- Ties together the tops of three shafts in a small geared gripper, so that the gear forces don't bend them apart.
- Datum: midway between two finger pins.
- Pins: 9 mm to either side, 2.01 mm across at the top, 3.4 mm long above a shoulder with a 0.2 mm radius. The bridge rests on these shoulders and is fixed to the pins.
- Servo shaft: 5.1 mm to the left and 16.0 mm behind the datum. It ends in a 3.0 mm bush, which turns and reaches 3.8 mm above the shoulders' level.
- Load: up to 35 N sideways at the left pin, when the servo stalls.
- The gears underneath should stay visible. Indoor use.
- 1,000 needed a year.

Clear acrylic keeps the gears in view, and a 3 mm plate is enough. The pin's 35 N on a 2 × 2.7 mm seat is 6.5 MPa. The pins then end 0.4 mm above the plate.

The shape follows the three centres: 4 mm lobes round the pins and a 5 mm lobe round the bush, joined by straight edges and one 30 mm waist. At least 2.7 mm of acrylic is left round each pin's seat and 3.4 mm round the bush.

The seats are reamed to 2.00 mm, which gives a light press of 0.01 mm. Their undersides are countersunk by 0.3 mm, so that the plate sits on the shoulders and not on their radii. The bush's hole is 3.2 mm. The shaft runs free in it and touches only when the teeth push it over by 0.1 mm.

The outline is laser-cut. All three holes are made from the underside in one jig, because their spacing sets the gears' mesh.

The model, in build123d:

```python
"""Bridge. Ties the pins' tops together, and bears the bush on the pinion's screw as an outer journal.

The origin lies 38.4 mm behind the brief's datum, which is at (0, PIVOT_Y); z = 0 is the underside, on the pins' shoulders.
"""

from math import atan2, cos, degrees, dist, radians, sin, sqrt
from build123d import *

MEDIUM = 3
LEAD_IN = 0.3  # chamfer at seats and shaft ends
BEAM_L = 16
CASE_L = 22.4
CASE_W = 12.5
CASE_R = 0.8
SHAFT_TO_END = 6.1
CASE_MID = SHAFT_TO_END - CASE_L / 2
WINDOW = (CASE_L + 0.4, CASE_W + 0.2, CASE_R)  # in the plates that carry a servo: length, width, corner radius
GRIP_MODULE = 0.6
PINION_TEETH = 17
SECTOR_TEETH = 38
FINGER_TEETH = 30
PIN_SEAT = 2  # reamed in palm, bridge and lower fingers
PINION_BUSH_HOLE = 3.2
BRIDGE_PIN_R = 4
BRIDGE_SERVO_R = 5
BRIDGE_WAIST_R = 30
BRIDGE_WAIST_ENDS = (-15, -55)  # angles on the servo's lobe and on the right pin's
GRIP_SERVO_Y = BEAM_L + WINDOW[1] / 2
PIVOT_X = GRIP_MODULE * FINGER_TEETH / 2
PINION_DX = PIVOT_X + CASE_MID
PINION_DY = sqrt((GRIP_MODULE * (PINION_TEETH + SECTOR_TEETH) / 2) ** 2 - PINION_DX**2)
PIVOT_Y = GRIP_SERVO_Y + PINION_DY
MESH_ANGLE = degrees(atan2(PINION_DY, -PINION_DX))  # from the pinion to the left pivot
PIVOTS = [(-PIVOT_X, PIVOT_Y), (PIVOT_X, PIVOT_Y)]
PINION_AT = (CASE_MID, GRIP_SERVO_Y)
OVER = Rot(0, 180, 0)


def polar(radius, angle, centre=(0, 0)):
    return (centre[0] + radius * cos(radians(angle)), centre[1] + radius * sin(radians(angle)))


left, right = PIVOTS
with BuildPart() as bridge:
    with BuildSketch():
        with Locations((0, PIVOT_Y)):
            SlotCenterToCenter(2 * PIVOT_X, 2 * BRIDGE_PIN_R)
        with Locations(PINION_AT):
            Circle(BRIDGE_SERVO_R)
        with BuildLine():
            lean = MESH_ANGLE + 90 - degrees(atan2(BRIDGE_SERVO_R - BRIDGE_PIN_R, dist(left, PINION_AT)))
            waist = polar(BRIDGE_SERVO_R, BRIDGE_WAIST_ENDS[0], PINION_AT), polar(BRIDGE_PIN_R, BRIDGE_WAIST_ENDS[1], right)
            Polyline(waist[1], right, left, polar(BRIDGE_PIN_R, lean, left), polar(BRIDGE_SERVO_R, lean, PINION_AT), waist[0])
            RadiusArc(*waist, BRIDGE_WAIST_R)
        make_face()
    extrude(amount=MEDIUM)
    with Locations(*PIVOTS), Locations(OVER):
        CounterSinkHole(PIN_SEAT / 2, PIN_SEAT / 2 + LEAD_IN, counter_sink_angle=90)
    with Locations(PINION_AT):
        Hole(PINION_BUSH_HOLE / 2)

result = bridge.part
```
